A tube in a deburring tool tilts about a pivot and has to stop at 5.5° in any direction, before the air pistons that centre it run out of travel. Design the ring on the tube that makes contact. Distances are from the pivot.

- Tube: 20 mm diameter, with a shoulder at 67 mm and a screwed cap from 75 mm, which keeps the ring on.
- Fixed land round it: hard-anodised bore of 37.4 mm, coaxial with the centred tube, from 42 to 72 mm.
- At assembly the ring passes a 25 mm opening.
- Worst load: 100 N at the blade tip, 141 mm ahead of the pivot, with the air off. That is 200 N on the ring.
- The tube meets the stop often in use, and the land's coating must survive it.
- One per tool, 400 a year.

Acetal against the anodised land spares the coating, and the ring is cheap to replace. It is turned from bar, parted off and faced.

The outside is a cone, 24.67 mm at the front and 23.17 mm at the rear. A plain cylinder would meet the land on one edge when tilted. This cone lies along the land at exactly 5.5°, so the 200 N is spread over a line about 6.5 mm long, up to where the land ends. The larger end still passes the 25 mm opening.

The bore is 20.1 mm, an easy slip fit on the tube. With 7.8 mm of length in an 8 mm gap, the cap can screw fully home without clamping the ring. A small chamfer at the front of the bore clears the corner at the tube's shoulder.

The part in CadQuery (millimetres):

```python
"""Stop ring, drawn from its front face upward, toward the cap. Stations (..._Z) count from a plane 12 ahead of the pivot."""

from math import cos, radians, sin
import cadquery as cq

TILT = 5.5  # degrees to each side
PIVOT_Z = 12  # the brief's distances count from here
EDGE = 0.3
STOP_RING_Z, STOP_RING_L, STOP_RING_BORE, STOP_LAND_D = 79, 7.8, 20.1, 37.4


def stop_cone(z):
    """Diameter at station z of a cone on the tube that lies along the fixed land at full tilt."""
    return (STOP_LAND_D - 2 * (z - PIVOT_Z) * sin(radians(TILT))) / cos(radians(TILT))


STOP_RING_OUTSIDE = [(stop_cone(STOP_RING_Z), 0), (stop_cone(STOP_RING_Z + STOP_RING_L), STOP_RING_L)]
STOP_RING_INSIDE = [(STOP_RING_BORE + 2 * EDGE, 0), (STOP_RING_BORE, EDGE), (STOP_RING_BORE, STOP_RING_L)]

result = (
    cq.Workplane("XZ")
    .polyline([(d / 2, z) for d, z in STOP_RING_OUTSIDE + STOP_RING_INSIDE[::-1]])
    .close()
    .revolve(360, (0, 0), (0, 1))
)
```
